Two pallet bins stand side by side in a filling machine, and are pushed in from the front by pallet truck. We need a guide between them that steers each one into its lane.

Datum: the middle line between the bins, and the line of their fronts when home. Each bin's inner side is then 80 mm from the middle line. Their corner posts can be touched anywhere from 50 mm above the floor upward. A base beam, 50 wide and from 85 to 135 above the floor, runs along the middle line and starts 36 ahead of the fronts; the guide must go round it. A flat cover plate, cut to suit, carries the guide from above, with its underside 185 above the floor.

Drivers arrive up to 60 off line, at walking pace, with up to 340 kg. Expect scrapes every day. 30 a year.

A strip of 3 mm S235, laser cut and bent three times, makes a pointed nose round the beam. Its flanks are 152 apart outside, so each bin has 4 mm to its side. They run straight for 390 mm, to keep a bin in line once it has entered.

The rounded tip lies about 116 ahead of the bins' fronts. From there each side spreads to full width over 130 mm, at about 28° to the middle line. A bin that comes 60 off line meets this slope and slides aside. The tip is bent with an inside radius of 6, so that it has no sharp edge.

The strip is 115 high, from 70 to 185 above the floor, where it meets the posts and hides the beam. Its upper edge is welded to the cover plate, which holds it in shape. I have it zinc plated, as bins would soon scrape paint off.

The part in build123d (millimetres):

```python
"""Nose guide. x = 0 is the middle line between the bins; y runs into the machine, from 16 ahead of the bins' fronts; z = 0 is the guide's lower edge, 70 above the floor."""

import math
from build123d import *

Z = Vector(0, 0, 1)
BEND_R = {2: 2, 3: 3, 4: 4, 5: 6, 6: 8}  # inside radius for each sheet


def tan(degrees):
    return math.tan(math.radians(degrees))


NOSE = [(-76, 420), (-76, 30), (0, -110), (76, 30), (76, 420)]
NOSE_Z = (70, 185)
GUIDE_T = 3


def turning(a, b, c):
    """The directions into and out of corner b, and the angle turned there, positive to the left."""
    into, out = (Vector(b[:2]) - Vector(a[:2])).normalized(), (Vector(c[:2]) - Vector(b[:2])).normalized()
    return into, out, math.degrees(math.atan2(into.cross(out).Z, into.dot(out)))


def outline(points):
    """A closed outline; a third number rounds that corner."""
    ends = []
    for a, b, c in zip([points[-1], *points], points, [*points[1:], points[0]]):
        into, out, angle = turning(a, b, c)
        reach = b[2] * tan(abs(angle) / 2) if len(b) > 2 else 0
        ends.append((Vector(b[:2]) - into * reach, Vector(b[:2]) + out * reach, into))
    with BuildSketch() as sketch:
        with BuildLine():
            for (start, end, into), (following, *_) in zip(ends, [*ends[1:], ends[0]]):
                if (end - start).length > 1e-6:
                    TangentArc(start, end, tangent=into)
                if (following - end).length > 1e-6:
                    Line(end, following)
        make_face()
    return sketch.sketch


def bent(points, t):
    """The section of a bent sheet: the corners of one face, with the metal to the left. A third number is the inside radius of a rolled corner."""
    face, back = [], []
    for k, point in enumerate(points):
        if 0 < k < len(points) - 1:
            into, out, angle = turning(points[k - 1], point, points[k + 1])
            inside = point[2] if len(point) > 2 else BEND_R[t]
            shift = Z.cross(into + out) * (t / (1 + into.dot(out)))
            face.append((*point[:2], inside + t * (angle > 0)))
            back.append((point[0] + shift.X, point[1] + shift.Y, inside + t * (angle < 0)))
        else:
            a, b = points[:2] if k == 0 else points[-2:]
            shift = Z.cross((Vector(b[:2]) - Vector(a[:2])).normalized()) * t
            face.append(point)
            back.append((point[0] + shift.X, point[1] + shift.Y))
    return outline(face + back[::-1])


with BuildPart() as part:
    with BuildSketch():
        add(bent([*NOSE[:2], (*NOSE[2], 6), *NOSE[3:]], GUIDE_T))
    extrude(amount=NOSE_Z[1] - NOSE_Z[0])

result = part.part
```
